- Closes the top of a floor slip tester's case and carries its load column and two handles. 40 a year; wet floors.
- Datum: column axis and the plate's underside; x forward, y sideways.
- Side cheeks: inner faces at y ±85, M5 screws at x ±28, 7 up. Front plate: inner face at x 39, M5 screws at y ±67, 7 up.
- Rear cover: inner face at x -45; its flange lies under the plate, with M4 nuts at x -57, y ±26.
- Column: 56 outside, 44 bore, four M3 threads on a 50 circle at 45 degrees. It pulls up with 200 N, and a 41 mm spring works through it.
- Tall handle: 16 mm legs pass down at x 4, y ±61, each pushing forward with up to 335 N.
- Carrying grip: 10 mm rod ends, tapped M5, at x -38, y ±75; 160 N up on each.

Six screws enter this plate through its edges, and that sets the thickness. At 15 mm, an M5 thread 7 mm up has 4.5 mm of metal below it and 5.5 above. I mill it from 6061 and anodise it, because it needs threads on three edges as well as bores from above.

The column sits in a recess 56.2 wide and 2 deep, which centres it, so its four M3 screws needn't locate it; they hold it down with 50 N each. The 44 mm bore carries on through for the spring. The handle's legs pass through 16.3 mm holes with a lead-in; 335 N over 16 x 15 mm is 1.4 MPa. The grip's screws come up from below through plain holes.

Behind the case the plate runs on as an eave to x -64, tapering from 170 to 110 wide, so the two M4 screws can clamp it to the cover's flange.

The part in build123d (millimetres):

```python
"""Top plate."""

from math import cos, radians, sin
from build123d import *

UP = (0, 0, 1)
FRONT = (1, 0, 0)
SIDES = (-1, 1)  # near, far
UNDER = (Align.CENTER, Align.CENTER, Align.MAX)
PITCH = {3: 0.5, 4: 0.7, 5: 0.8, 6: 1, 8: 1.25}
CLEARANCE = {3: 3.4, 4: 4.5, 5: 5.5, 6: 6.6}
LEAD = 0.4  # lead-in of bores
PLATE = 8
CASE_HALF = 93
CASE_DEPTH = 47
CASE_TOP = 406
INNER = CASE_HALF - PLATE
COVER = 2
CASE_REAR, CASE_FRONT = COVER - CASE_DEPTH, CASE_DEPTH - PLATE
TOP_THICK = 15
TOP_UNDER = CASE_TOP - TOP_THICK
TOP_SCREW_Z, TOP_SCREW_X = 398, (-28, 28)
FRONT_SCREW_Y = 67
EAVE_REAR, EAVE_HALF, EAVE_SCREWS = -64, 55, [(-57, side * 26) for side in SIDES]
LOOP_D = 16
LOOP_X = 4
LOOP_HALF = 61
GRIP_X = -38
GRIP_HALF = 75
COLUMN_D = 56
COLUMN_BORE = 44
COLUMN_RECESS = 2
COLUMN_CIRCLE = 50
COLUMN_SCREWS = [(COLUMN_CIRCLE / 2 * cos(radians(a)), COLUMN_CIRCLE / 2 * sin(radians(a))) for a in (45, 135, 225, 315)]


def at(point, way=UP, across=None):
    """A place whose z points the given way."""
    return Location(Plane(point, x_dir=across, z_dir=way))


def facing(way, points):
    return Locations(*[at(point, way) for point in points])


def outline(corners, plane=Plane.XY):
    """A polygon through (x, y, corner radius)."""
    turning = sum(a[0] * b[1] - a[1] * b[0] for a, b in zip(corners, corners[1:] + corners[:1]))
    with BuildSketch(plane) as sketch:
        Polygon(*[corner[:2] for corner in (corners if turning > 0 else corners[::-1])], align=None)
        for x, y, radius in corners:
            if radius:
                fillet(sketch.vertices().sort_by_distance((x, y, 0))[0], radius)
    return sketch.sketch


def drilled(d, depth):
    Cylinder(d / 2, depth, align=UNDER, mode=Mode.SUBTRACT)


def seat(d, depth):
    """A fitting bore with its lead-in."""
    drilled(d, depth)
    Cone(d / 2, d / 2 + LEAD, LEAD, align=UNDER, mode=Mode.SUBTRACT)


def tapped(m, engaged):
    """A blind thread for a screw that enters so far."""
    drilled(m, engaged + 2 * PITCH[m])
    drilled(m - PITCH[m], engaged + 4 * PITCH[m])


half = [(CASE_FRONT, INNER, 0), (CASE_REAR, INNER, 0), (EAVE_REAR, EAVE_HALF, 2)]
with BuildPart() as plate:
    extrude(outline(half + [(x, -y, r) for x, y, r in half[::-1]]), TOP_THICK)
    with Locations((0, 0, TOP_THICK)):
        with Locations(*EAVE_SCREWS):
            drilled(CLEARANCE[4], TOP_THICK)
        drilled(COLUMN_D + 0.2, COLUMN_RECESS)
        drilled(COLUMN_BORE, TOP_THICK)
        with Locations(*COLUMN_SCREWS):
            drilled(CLEARANCE[3], TOP_THICK)
        with Locations(*[(LOOP_X, side * LOOP_HALF) for side in SIDES]):
            seat(LOOP_D + 0.3, TOP_THICK)
        with Locations(*[(GRIP_X, side * GRIP_HALF) for side in SIDES]):
            drilled(CLEARANCE[5], TOP_THICK)
    with Locations(*[at((x, side * INNER, TOP_SCREW_Z - TOP_UNDER), (0, side, 0)) for side in SIDES for x in TOP_SCREW_X]):
        tapped(5, 8)
    with facing(FRONT, [(CASE_FRONT, side * FRONT_SCREW_Y, TOP_SCREW_Z - TOP_UNDER) for side in SIDES]):
        tapped(5, 8)

result = plate.part
```
